A foam tyre, 96 mm across and 22 mm wide, throws table tennis balls and is driven straight from a motor's shaft; this hub joins the two, at up to 4,860 rpm and 30 mN m. From the tyre's mid-plane, the motor's mounting plate begins at 19.5 mm, and the heads of three screws, 5.7 mm across on a 25 mm circle, reach back to 17.8 mm. The shaft is 4 mm, comes in to −1.5 mm, and has a flat, 3.5 mm across, from 18.5 mm to its end. The tyre must run true and must come off with the hub for replacement. Each launcher has three such wheels, so 3,000 hubs are needed a year.

Running true matters most, so the hub is turned from 6061-T6 bar, with the tyre's seat and the reamed bore cut in one chucking. The bore is 4.02 mm, only 0.02 mm over the shaft, and sits on it along 20 mm.

The seat is 22 mm in diameter and as long as the tyre is wide, which gives 1,520 mm² for glue. A 28 mm flange, 2 mm thick, stops the tyre at its right place along the shaft.

Beyond the flange the hub narrows to a 16 mm boss. It passes inside the motor's screw heads, which begin 9.6 mm from the axis, with 1.6 mm to spare, and ends 1 mm short of the plate. The boss takes an M3 grub screw on the shaft's flat, at 15.8 mm, where the tyre doesn't cover it. At 30 mN m the shaft's surface carries 0.03/0.002 = 15 N, which the screw holds easily.

The part in build123d (millimetres):

```python
"""Wheel hub."""

from build123d import *

WHEEL_W = 22
HUB_D, HUB_FLANGE, HUB_BOSS, HUB_END, GRUB_Z = 22, 28, 16, 18.5, 15.8
MOTOR_SHAFT = 4
HUB_BORE = MOTOR_SHAFT + 0.02
UP = (Align.CENTER, Align.CENTER, Align.MIN)
X = Vector(1, 0, 0)


def spot(point, way, side=None):
    """A place at the point, with its z along the way."""
    return Plane(point, x_dir=side, z_dir=way).location


def outline(points, rounds=()):
    """A sketch through the points; rounds lists (index of a corner, radius)."""
    with BuildSketch() as sketch:
        Polygon(*points, align=None)
        for k, radius in rounds:
            fillet(sketch.vertices().sort_by_distance((*points[k], 0))[0], radius)
    return sketch.sketch if sketch.face().normal_at().Z > 0 else outline(points[::-1], [(len(points) - 1 - k % len(points), r) for k, r in rounds])


HUB_PROFILE = [(HUB_D / 2 - 0.5, -WHEEL_W / 2), (HUB_D / 2, 0.5 - WHEEL_W / 2), (HUB_D / 2, WHEEL_W / 2), (HUB_FLANGE / 2, WHEEL_W / 2),
               (HUB_FLANGE / 2, WHEEL_W / 2 + 2), (HUB_BOSS / 2, WHEEL_W / 2 + 2), (HUB_BOSS / 2, HUB_END - 0.5), (HUB_BOSS / 2 - 0.5, HUB_END)]

with BuildPart() as hub:
    revolve(Plane.XZ * outline([(0, -WHEEL_W / 2), *HUB_PROFILE, (0, HUB_END)]), Axis.Z)
    with Locations((0, 0, HUB_END)):
        CounterSinkHole(HUB_BORE / 2, HUB_BORE / 2 + 0.4, counter_sink_angle=90)
    with Locations(spot((0, 0, GRUB_Z), X)):
        Cylinder(1.5, HUB_BOSS, align=UP, mode=Mode.SUBTRACT)

result = hub.part
```
